- Stiffens a pipe saddle across its width, near one end. The saddle belongs to a subsea grab.
- Datum: centre line of the saddle, on the trough's upper face.
- Trough below: 7.9 mm plate, flat to ±128 mm, then folded down at 45° for 91 mm.
- Two lengthwise walls, 7.9 mm thick, stand at ±52 mm. They are lowered over the rib and are 43 mm high at its outer face.
- A 126 mm wide cover slopes down over it, with its underside 43 mm above datum at the rib's outer face.
- Load: up to 240 kN upward, spread over 250 mm of the flat.
- Needed: 12 a year, for use in seawater.

The load reaches beyond the two walls on both sides, so the rib works as two short cantilevers. At a wall's outer face the moment is 0.96 kN/mm x 69² / 2 = 2.3 kN m.

I cut the rib from 12.7 mm S355 by laser, 43 mm high at the walls. With about 100 mm of the trough acting as its lower flange, it sees about 280 MPa. That is below yield but not by much, so it belongs in the proof load. It also counts on the welds at the walls: the notches leave only 21.5 mm of the rib there, which alone would see about 840 MPa. So the rib must be welded to both faces of each wall over its full height, with 8 mm fillets on both sides of the rib; they pass about 54 kN of thrust from its upper half through the wall.

Its lower edge follows the flat and both folded wings, and stops 8 mm short of their edges to leave room for the weld. The arms narrow to 22 mm at their ends.

Two notches, 8.1 mm wide and 21.5 mm deep from above, take the lengthwise walls, which have matching slots from below.

The model, in build123d:

```python
"""Saddle end rib, drawn lying flat: x runs across the saddle and y up from the datum; z is the plate's thickness."""

import math
from build123d import *

T8 = 7.94
T13 = 12.7
SLIP = 0.2  # play of a lengthwise wall in the notch that it is welded into
SADDLE_X = 125
SADDLE_WING = 62
SPINE_X = 52
SPINE_H = 76
SPINE_END = 16
SPINE_L = 1480
SPINE_KNEE = 510
BACK_W = 126
SADDLE_RIB_END, END_RIB_Y = 22, 630


def polar(r, degrees, about=(0, 0)):
    return about[0] + r * math.cos(math.radians(degrees)), about[1] + r * math.sin(math.radians(degrees))


SPINE_FALL = (SPINE_H - SPINE_END) / (SPINE_L / 2 - SPINE_KNEE)
END_RIB_H = round(SPINE_H - SPINE_FALL * (END_RIB_Y + T13 / 2 - SPINE_KNEE), 1)
height = END_RIB_H
thickness = T13

fold = SADDLE_X + T8 * math.tan(math.radians(22.5))
toe = polar(SADDLE_WING * math.sqrt(2) - 5, -45, (fold, 0))
with BuildPart() as rib:
    with BuildSketch():
        Polygon((0, 0), (fold, 0), toe, polar(SADDLE_RIB_END, 45, toe), (fold, min(2 * SADDLE_RIB_END, height - 10)), (BACK_W / 2 + T8, height), (0, height), align=None)
        with Locations((SPINE_X, height)):
            Rectangle(T8 + SLIP, height, mode=Mode.SUBTRACT)
        mirror(about=Plane.YZ)
    extrude(amount=thickness)

result = rib.part
```
